In a generator's frame, this piece ties the two front uprights together and passes the lift of the front carry bar into them. Datum: machine centre at ground; x right, y rearward, z up; mm.

The uprights end at z 382.5, with M8 bolts at (±134,−196). The carry bar, 28 across, lies along x at y −245, z 436; its ends, at x ±147.5, have M8 threads. Two people lift the machine, and this bar must take 450 N upward, 225 at each end.

The fuel tank's flange rests on top, with M6 at (±100,−175); the full tank shakes with the machine. The top cover is held by M6 at (±64,−272), and the fuel valve's bracket hangs below on M6 at (103,−219) and (103,−237). The side panels start at x ±150. Petrol vapour and damp are normal here. 50,000 a year.

Flat seats at one height and two upright ends make this a bent sheet part. It is galvanised DX51D steel, 2.5 mm thick, from a progressive die, with inside bend radii of one thickness.

The plate lies on the uprights from z 382.5 to 385. It widens forward to y −284 for the top cover's screws and back to y −165 for the tank's, with its corners cut off between them.

An ear is bent up at each end, from x 147.5 to 150, so the bar fits between them and the outer faces meet the side panels. Each ear is 75 mm long at its foot and narrows to 26 mm at its top. Beside the 9 mm bolt hole, about 30 x 2.5 mm of steel is left, and 225 N pulls it with about 3 MPa. The long foot spreads the load toward the upright, 49 mm behind the bar. M8 bolts get 9 mm holes and M6 bolts 6.6 mm.

CAD program (FreeCAD, mm):

```python
"""Front crossmember."""

import math

import FreeCAD as App
import Part
from FreeCAD import Vector

BOTH = (1, -1)
BARS = [(-245, 436), (234, 462)]
BAR_X = 147.5
EAR_T = 2.5
KNOB = (103, 295)
FEET = [(s * 166, -196) for s in BOTH]
DECK_Z = 385
POST_STEP = 32
POST_TOPS = [(x - s * POST_STEP, y) for s, (x, y) in zip(BOTH, FEET)]
TANK_BOLTS = [(s * 100, y) for y in (-175, 195) for s in BOTH]

CROSS = [((-262, -187), [(90, -284)], [(122, -165)]), ((208, 256), [(120, 185)], [])]
EAR_X = BAR_X - EAR_T

HANGER_BOLTS, TOP_NUTS = [(KNOB[0], y) for y in (-219, -237)], [(s * 64, -272) for s in BOTH]

k = 0

t, z = EAR_T, DECK_Z - EAR_T
(y0, y1), before, after = CROSS[k]
bar_y, bar_z = BARS[k]
foot = DECK_Z + EAR_T


def near(a, b):
    return abs(a - b) < 0.01


# deck plate
half = before + [(EAR_X, y0), (EAR_X, y1)] + after
outline = [Vector(x, y, z) for x, y in half + [(-x, y) for x, y in half[::-1]]]
plate = Part.Face(Part.makePolygon(outline + outline[:1])).extrude(Vector(0, 0, t))
corners = [
    e for e in plate.Edges
    if near(e.CenterOfMass.z, z + t / 2)
    and (near(e.CenterOfMass.y, half[0][1]) or near(e.CenterOfMass.y, half[-1][1]))
]
plate = plate.makeFillet(6, corners)

# bend between the plate and the ear
c = math.cos(math.radians(45))
outer = Part.Arc(
    Vector(EAR_X, y1, z),
    Vector(EAR_X + 2 * t * c, y1, foot - 2 * t * c),
    Vector(BAR_X + t, y1, foot),
).toShape()
inner = Part.Arc(
    Vector(BAR_X, y1, foot),
    Vector(EAR_X + t * c, y1, foot - t * c),
    Vector(EAR_X, y1, DECK_Z),
).toShape()
upper = Part.makePolygon([
    Vector(BAR_X + t, y1, foot),
    Vector(BAR_X + t, y1, foot + 1),
    Vector(BAR_X, y1, foot + 1),
    Vector(BAR_X, y1, foot),
])
lower = Part.makePolygon([
    Vector(EAR_X, y1, DECK_Z),
    Vector(EAR_X - 1, y1, DECK_Z),
    Vector(EAR_X - 1, y1, z),
    Vector(EAR_X, y1, z),
])
profile = Part.Wire(outer.Edges + upper.Edges + inner.Edges + lower.Edges)
bend = Part.Face(profile).extrude(Vector(0, y0 - y1, 0))

# ear that carries the bar
outline = [
    Vector(BAR_X, y, h)
    for y, h in [
        (y0, foot),
        (y1, foot),
        (y1, foot + 12),
        (bar_y + 13, bar_z + 14),
        (bar_y - 13, bar_z + 14),
        (y0, foot + 12),
    ]
]
ear = Part.Face(Part.makePolygon(outline + outline[:1])).extrude(Vector(t, 0, 0))
shoulder = [
    e for e in ear.Edges
    if near(e.CenterOfMass.x, BAR_X + t / 2)
    and near(e.CenterOfMass.y, y1)
    and near(e.CenterOfMass.z, foot + 12)
]
ear = ear.makeFillet(6, shoulder)
top = [
    e for e in ear.Edges
    if near(e.CenterOfMass.x, BAR_X + t / 2) and near(e.CenterOfMass.z, bar_z + 14)
]
ear = ear.makeFillet(11, top)

end = bend.fuse(ear).removeSplitter()
other_end = end.mirror(Vector(0, 0, 0), Vector(1, 0, 0))
body = plate.multiFuse([end, other_end]).removeSplitter()

# holes for the bar, the posts and the bolts
bar_hole = Part.makeCylinder(9 / 2, 320, Vector(-160, bar_y, bar_z), Vector(1, 0, 0))
post_holes = [Part.makeCylinder(9 / 2, t, Vector(x, y, z)) for x, y in POST_TOPS]
bolt_holes = [
    Part.makeCylinder(6.6 / 2, t, Vector(x, y, z))
    for x, y in TANK_BOLTS[:2] + TOP_NUTS + HANGER_BOLTS
]

result = body.cut([bar_hole] + post_holes + bolt_holes)
Part.show(result)
```
